This flat floor of a spray drone's electronics bay ties four arm clamps to the landing gear, in pesticide mist, and 1,200 are needed a year. From its centre, with y to the nose, the canopy's inner wall is 284 mm apart at the sides, 311 mm at the flanks, 295 mm at the centre band and 347 mm across the diagonals, and a sponge trim for 2 mm sheet fills 2.2 mm all round; each diagonal has clamp screws M3 at 96 and 156 mm, 24.5 mm to each side, a key screw M3 at 94 and bolts M4 at 106 and 146; legs take M5 at (114, 48), (114, 92) and (90, 70), mirrored. M3 spacers stand at (±80, ±40.2) and (±40.2, ±80), one moved to (80, 34.2), bracket screws M3 at (8, 135), (22, 135) and (±7, -135), 16 mm glands at (106, ±14) and a 16 mm grommet at (0, -105); a 110 mm board must pass through the middle, each arm loads the plate with 2.1 kN in its plane, and in a sideways touchdown each leg bends it with 20 N m.

The arms' load lies in the plane, so a thin strong sheet does: 2 mm of 7075-T6. If an arm's four clamp screws share 2.1 kN, each bears on 3 x 2 mm with about 88 MPa. The legs do bend the sheet: 20 N m on bolt rows 24 mm apart pulls with 830 N, or 415 N on each of the two outer bolts. The one at (114, 48) stands 22 mm outside the clamp's screws, and some 44 mm of sheet takes its 9.2 N m with about 310 MPa, where 7075-T6 yields at some 500 MPa.

The outline follows the canopy's wall 2.2 mm inside it, so that the sponge trim is squeezed evenly. That gives about 279 x 306 mm. The opening is 132 mm across with cut corners, 11 mm clear of the board on every side before an edge trim goes on. About 74 mm of sheet remains beside it for clamps, legs and glands.

All holes are plain clearance holes: 3.4, 4.5 and 5.5 mm for the screws, and 16.2 mm for the glands. The plate needs no threads and no second side, so it is drilled and routed flat. A blanking die of this size would not pay at 1,200 a year. Anodising protects it from spray.

CAD program (FreeCAD, mm):

```python
"""Lower plate. It follows the canopy's wall, and with the rim seal it is the floor of the bay."""

import FreeCAD as App
import Part
from FreeCAD import Vector
from math import cos, hypot, radians, sin, tan

ARM_Z = 520
ARM_ANGLES = (45, 135, 225, 315)
CLEAR = {3: 3.4, 4: 4.5, 5: 5.5}  # clearance holes
PLATE_T = 2
PLATE_GAP = 50
PLATE_R = 6
BAY_HALF, BAY_CORNER_U = 66, 71  # opening in the lower plate: the board passes with 10 all round, and a hand reaches its plugs
SEAL_SQUEEZED = 2.2
SPACER_OUT, SPACER_KEY = 14, 6  # one outside each corner of the opening; the first is shifted, so that the hatch under the opening, which is screwed to them, goes on one way only
CLAMP_SCREW_U = (96, 156)
CLAMP_SCREW_V = 24.5
CROSS_BOLT_U = (106, 146)
ARM_KEY_U = 94
LOWER_Z = ARM_Z - PLATE_GAP / 2 - PLATE_T  # underside of the lower plate
GROMMET_HOLE = 16
CANOPY_Z = 484
CANOPY_WALL = 2.2
CANOPY_DRAFT = 3
CANOPY_SIDE, CANOPY_BULGE, CANOPY_END, CANOPY_CORNER_U = 144.5, 4, 158, 176
FLANK_IN_MIDDLE, FLANK_IN_END = 60, 54
FLANK_R = (22, 30, 15)  # in plan: at the band, towards the arm, at the side
BAND_END = 150
BAND_HALF = 82
CREASE_R = 5
CANOPY_SCREWS = ((15, 1), (0, -1))  # x and end; that at the nose is off centre, so that the canopy goes on one way only
BLOCK_SCREW_X, BLOCK_SCREW_Y = 7, 135
RIM_INSET = CANOPY_WALL + (LOWER_Z + PLATE_T / 2 - CANOPY_Z) * tan(radians(CANOPY_DRAFT)) + SEAL_SQUEEZED  # edge of the lower plate
SPLAY, LEG_Y, TRACK = 17.5, 70, 537
FOAM_D = 44
SKID_Z = FOAM_D / 2
FLANGE_BOLTS = ((-6, 22), (-6, -22), (-30, 0))
GLAND_AT = (106, 14)
GLAND_HOLE = 16.2
PUMP_GROMMET_AT = (0, -105)  # in this plate and not in the hatch, so that the pump's lead stays put when the hatch comes off


def polar(radius, angle, origin=(0, 0)):
    return origin[0] + radius * cos(radians(angle)), origin[1] + radius * sin(radians(angle))


def on_arms(points):
    """Plan places of (along, across) points on all four arms."""
    return [polar(v, angle + 90, polar(u, angle)) for angle in ARM_ANGLES for u, v in points]


def quartered(points):
    """Points mirrored into all four quadrants."""
    return [(sx * x, sy * y) for x, y in points for sx in (1, -1) for sy in (1, -1)]


def cut_square(half, corner_u):
    """Corners of a square whose own corners are cut off square to the arms."""
    short = corner_u / cos(radians(45)) - half
    return [polar(b, turn + 90, polar(a, turn)) for turn in (0, 90, 180, 270) for a, b in ((half, short), (short, half))]


def leg_x(z):
    return TRACK / 2 - (z - SKID_Z) * tan(radians(SPLAY))


CLAMP_SCREWS = [(u, side * CLAMP_SCREW_V) for u in CLAMP_SCREW_U for side in (1, -1)]
CROSS_BOLTS = [(u, 0) for u in CROSS_BOLT_U]
SPACERS = [(x, y - SPACER_KEY * (k == 0)) for k, (x, y) in enumerate(cut_square(BAY_HALF + SPACER_OUT, BAY_CORNER_U + SPACER_OUT))]
LEG_BOLTS = quartered([(leg_x(LOWER_Z) + x, LEG_Y + y) for x, y in FLANGE_BOLTS])
BLOCK_SCREWS = [(x + side * BLOCK_SCREW_X, end * BLOCK_SCREW_Y) for x, end in CANOPY_SCREWS for side in (1, -1)]
GLANDS = [(GLAND_AT[0], side * GLAND_AT[1]) for side in (-1, 1)]


def upright_edges(solid):
    """The edges through the thickness of the plate."""
    return [e for e in solid.Edges if abs(e.CenterOfMass.z - PLATE_T / 2) < 0.01]


def rounded(points, radius):
    corners = [Vector(x, y, 0) for x, y in points]
    outline = Part.Face(Part.makePolygon(corners + corners[:1]))
    solid = outline.extrude(Vector(0, 0, PLATE_T))
    return solid.makeFillet(radius, upright_edges(solid))


def bay_plan(out=0.0):
    """The opening in the lower plate, grown by `out`."""
    return rounded(cut_square(BAY_HALF + out, BAY_CORNER_U + out), PLATE_R + out)


def flank_plan(inset):
    diagonal = (CANOPY_CORNER_U - inset) / cos(radians(45))
    end, side, inner = CANOPY_END - inset, CANOPY_SIDE - CANOPY_BULGE - inset, FLANK_IN_END + inset
    corners = [(inner, end), (diagonal - end, end), (side, diagonal - side)]
    upper = [Vector(x, y, 0) for x, y in corners]
    lower = [Vector(x, -y, 0) for x, y in reversed(corners)]
    outer_arc = Part.Arc(upper[-1], Vector(CANOPY_SIDE - inset, 0, 0), lower[0]).toShape()
    inner_arc = Part.Arc(lower[-1], Vector(FLANK_IN_MIDDLE + inset, 0, 0), upper[0]).toShape()
    outline = Part.Wire(Part.makePolygon(upper).Edges + [outer_arc] + Part.makePolygon(lower).Edges + [inner_arc])
    plan = Part.Face(outline).extrude(Vector(0, 0, PLATE_T))
    for (x, y), radius in zip(corners, FLANK_R):
        edges = [e for e in upright_edges(plan) if hypot(e.CenterOfMass.x - x, abs(e.CenterOfMass.y) - y) < 0.1]
        plan = plan.makeFillet(radius - inset, edges)
    return plan


def rim_plan(inset):
    """The whole canopy in plan, `inset` inside its lower edge."""
    flank = flank_plan(inset)
    band_end = BAND_END - inset
    band = Part.makeBox(2 * BAND_HALF, 2 * band_end, PLATE_T, Vector(-BAND_HALF, -band_end, 0))
    plan = band.multiFuse([flank, flank.rotated(Vector(0, 0, 0), Vector(0, 0, 1), 180)]).removeSplitter()
    creases = [e for e in upright_edges(plan) if abs(abs(e.CenterOfMass.y) - band_end) < 0.01]
    return plan.makeFillet(CREASE_R + inset, creases)


def holes(diameter, points):
    return [Part.makeCylinder(diameter / 2, PLATE_T + 2, Vector(x, y, -1)) for x, y in points]


plate = rim_plan(RIM_INSET).cut(bay_plan())
plate = plate.cut(
    holes(CLEAR[3], on_arms([*CLAMP_SCREWS, (ARM_KEY_U, 0)]) + SPACERS + BLOCK_SCREWS)
    + holes(CLEAR[5], LEG_BOLTS)
    + holes(GLAND_HOLE, GLANDS)
    + holes(GROMMET_HOLE, [PUMP_GROMMET_AT])
    + holes(CLEAR[4], on_arms(CROSS_BOLTS))
)

result = plate
Part.show(result)
```
